The worktop of a tea sideboard needs a front edge that stands out over the doors, survives spilt tea and is kind to people who lean on it. It is a separate piece, 500 a year.

Take the worktop's front edge, at its underside and mid-length, as datum. That edge is 1200 long and 25 high, and it has four 8 mm dowels at x = ±160 and ±480, 12.5 up, which stand out 11. The doors' front faces are 18.5 in front of it and their tops 3 below it. The nosing must reach past the doors, so that drips fall clear, and its upper face must run on level from the worktop. The worktop is stained red-brown and lacquered.

A rounded edge cuts far deeper than a 2 mm edging, and MDF laid bare there would swell with the first spills. Solid beech can be rounded freely and stains to match.

The strip is 1200 long and 25 x 25. Its height follows the worktop; its depth puts the front 6.5 mm beyond the doors. The upper front edge, which people lean on, is rounded to R10, a stock cutter's radius. The lower one is rounded only to R2, which leaves a 13 mm flat between them. Tea clings to a large round: R10 there would lead it down to a lowest line 15 from the joint, 3.5 behind the doors' front faces, where it would drop on their top edges. The R2 round meets the underside 23 from the joint, and a drip groove 3 wide and 3 deep, from 19 to 22 from the joint, stops tea that creeps on towards the doors. So drips leave the strip at least 3.5 in front of the doors' faces. Over the doors the underside is flat, and the gap there looks even.

Four dowel holes, 12 deep, line the strip up with the worktop while the glue along the whole joint sets. They are bored in a jig after the strip is sawn, grooved and rounded from both faces.

The part in FreeCAD (millimetres):

```python
"""Nosing."""

import FreeCAD as App
import Part
from FreeCAD import Vector

WIDTH = 1200
TOP_T = 25
NOSE, NOSE_R = 25, 10  # the solid nosing of the top stands out over the fronts
LOWER_R = 2  # small, so that tea doesn't cling and run back to the doors
DRIP_Y, DRIP_W, DRIP_D = 19, 3, 3  # drip groove: its start from the joint, width and depth
PITCH = 32
DOWEL_D = 8
FACE_HOLE = 12
NOSING_XS = range(-480, 481, 10 * PITCH)


def front_edge(shape, z):
    """The long front edge at height z."""
    middle = Vector(0, -NOSE, z)
    return [e for e in shape.Edges if e.CenterOfMass.distanceToPoint(middle) < 1e-4]


nosing = Part.makeBox(WIDTH, NOSE, TOP_T, Vector(-WIDTH / 2, -NOSE, 0))
nosing = nosing.makeFillet(NOSE_R, front_edge(nosing, TOP_T))
nosing = nosing.makeFillet(LOWER_R, front_edge(nosing, 0))

# Drip groove along the underside, in front of the doors
nosing = nosing.cut(
    Part.makeBox(WIDTH, DRIP_W, DRIP_D, Vector(-WIDTH / 2, -DRIP_Y - DRIP_W, 0))
)

# Dowel holes in the back face
for x in NOSING_XS:
    nosing = nosing.cut(
        Part.makeCylinder(DOWEL_D / 2, FACE_HOLE, Vector(x, 0, TOP_T / 2), Vector(0, -1, 0))
    )

result = nosing
Part.show(result)
```
